Equipment floor of a delivery drone's pod. Origin at its centre, x and y in mm.

- Stands on a tubular neck: eight M4 on a 118 circle, the first at 22.5°. Leads rise through the middle and need an 80 mm opening.
- Room inside the pod: 296 x 336, rounded.
- M3 threads, reached from above only: (±128, ±47); (±111, ±68); (±111, ±86); (±88, 28 and -44); (±77, -74 and -140); (-130, ±30); (127, ±30).
- Boards held 5 mm above the underside, M3: (-76 and 34, 73 and 153); (49 and 95, 73 and 127).
- A heat pad, 24 x 46, centred on (-37, 94), must lie on conducting material.
- A strap 8 wide holds a backup cell, 18 x 52, at (95, -110).
- About 440 N in total in a hard landing.
- Cooling air should pass through.
- 40 a year.

The heat pad settles the material: a plastic or laminate floor would hold the board's heat, and aluminium spreads it. At 40 a year, one flat laser-cut sheet of 5052-H32, 1.5 mm thick, needs no tooling and no bends.

The outline is 292 x 330 mm, a few millimetres inside the pod all round. Self-clinching nuts and standoffs give threads where nobody can hold a nut later. All 32 of them use the same 4.2 mm hole. One sits close to the rim: a plain outline would leave the standoff at (-76, 153) only 4.4 mm from its centre to the sheet's edge, where a self-clinching M3 standoff needs about 6 mm, so the edge would bulge and the standoff would hold poorly. The outline therefore has a round lug of 6 mm radius about that hole, which stands out 1.6 mm and still clears the pod. The eight neck holes are 4.5 mm, and the central opening is 84 mm to leave room for rubber edging.

Ten rounded openings save weight and let air through. They are placed between the fixings, so the ring over the neck stays whole and carries the landing load onto the neck's rim, to which the eight bolts hold it. Between two of them a solid strip 28 mm wide is left under the 24 mm heat pad. Two slots pass the backup cell's strap.

CAD program (CadQuery, mm):

```python
"""Pod floor."""

import math
import cadquery as cq

SIDES = (-1, 1)
CLEAR = {2.2: 2.5, 2.9: 3.4, 3: 3.4, 4: 4.5}  # clearance holes
QUARTER = (0, 15, 27, 36, 41.5, 45, 48.5, 54, 63, 75, 90)
HUB_SCREW_R = 59
FLOOR_T = 1.5
FLOOR_SIZE = (146, 165, 3.1)
FLOOR_HOLE = 84
STANDOFF_EDGE = 6  # a self-clinching standoff needs this from its centre to the sheet's edge
FRAME_SCREWS = [(128, s * 47) for s in SIDES]
CRADLE_SCREWS = [(s * 111, y) for s in SIDES for y in (68, 86)]
BATTERY_Y = -8
TRAY_SCREWS = [(sx * 88, BATTERY_Y + sy * 36) for sx in SIDES for sy in SIDES]
SHELF_AT = (0, -107)
SHELF_HOLES = [(sx * 77, sy * 33) for sx in SIDES for sy in SIDES]
POWER_AT, POWER_SIZE, SAFETY_AT, SAFETY_SIZE, BOARD_EDGE = (-21, 113), (120, 90), (72, 100), (56, 64), 5
FUSE_AT, FUSE_SCREW, CELL_AT, CELL_SIZE, CELL_STRAP_W = (-130, 0), 30, (95, -110), (18, 52, 14), 8
REGULATOR_AT = (127, 0)


def polar(radius, count, start=0):
    turns = [math.radians(start + 360 / count * k) for k in range(count)]
    return [(radius * math.cos(t), radius * math.sin(t)) for t in turns]


def shifted(points, by):
    return [(x + by[0], y + by[1]) for x, y in points]


def spot(row, angle):
    z, a, b, n = row
    c, s = math.cos(math.radians(angle)), math.sin(math.radians(angle))
    r = (abs(c) ** n + abs(s) ** n) ** (-1 / n)
    return cq.Vector(a * r * c, b * r * s, z)


def loop(points):
    """A closed, doubly symmetric curve through the points of one quarter."""
    step = math.radians(1)
    tangents = [cq.Vector(0, points[-1].y * step, 0), cq.Vector(-points[0].x * step, 0, 0)]
    quarter = cq.Edge.makeSpline(points, tangents=tangents, parameters=list(QUARTER), scale=False)
    half = [quarter, quarter.mirror("YZ")]
    return cq.Wire.assembleEdges([*half, *(edge.rotate(cq.Vector(0, 0, 0), cq.Vector(0, 0, 1), 180) for edge in half)])


def plan(a, b, n=4.5, z=0):
    """The pod's rounded outline."""
    return loop([spot((z, a, b, n), angle) for angle in QUARTER])


NECK_HOLES = polar(HUB_SCREW_R, 8, 22.5)


def both_ways(points):
    return points + [(-x, -y) for x, y in points]


def board_holes(size):
    return [(sx * (size[0] / 2 - BOARD_EDGE), sy * (size[1] / 2 - BOARD_EDGE)) for sx in SIDES for sy in SIDES]


FUSE_SCREWS = [(x, y + s * FUSE_SCREW) for x, y in (FUSE_AT, REGULATOR_AT) for s in SIDES]  # holder and regulator have the same feet
FLOOR_NUTS = both_ways(FRAME_SCREWS) + both_ways(CRADLE_SCREWS) + TRAY_SCREWS + shifted(SHELF_HOLES, SHELF_AT) + FUSE_SCREWS
FLOOR_STANDOFFS = shifted(board_holes(POWER_SIZE), POWER_AT) + shifted(board_holes(SAFETY_SIZE), SAFETY_AT)

outline = (
    cq.Sketch()
    .face(plan(*FLOOR_SIZE))
    .push([FLOOR_STANDOFFS[1]])  # a lug round the standoff nearest the rim
    .circle(STANDOFF_EDGE)
    .reset()
    .clean()
)
floor = cq.Workplane("XY").placeSketch(outline).extrude(FLOOR_T)

for x, y, width, length in ((92, BATTERY_Y, 40, 52), (-92, BATTERY_Y, 40, 52), (-38, -110, 58, 62), (38, -110, 58, 62), (-68, 113, 34, 66), (6, 113, 58, 66),
                            (72, 100, 32, 60), (107, 109, 22, 26), (-106, 111, 22, 26), (-106, -111, 22, 26)):
    window = cq.Workplane("XY").box(width, length, FLOOR_T, centered=(True, True, False)).edges("|Z").fillet(10)
    floor = floor.cut(window.translate((x, y, 0)))

floor = (
    floor.faces(">Z")
    .workplane(origin=(0, 0, 0))
    .hole(FLOOR_HOLE)
    .pushPoints([(CELL_AT[0], CELL_AT[1] + s * (CELL_SIZE[1] / 2 + 1.5)) for s in SIDES])
    .rect(CELL_STRAP_W + 2, 3)
    .cutThruAll()
)
for points, d in ((FLOOR_NUTS + FLOOR_STANDOFFS, 4.2), (NECK_HOLES, CLEAR[4])):
    floor = floor.faces(">Z").workplane(origin=(0, 0, 0)).pushPoints(points).hole(d)

result = floor
```
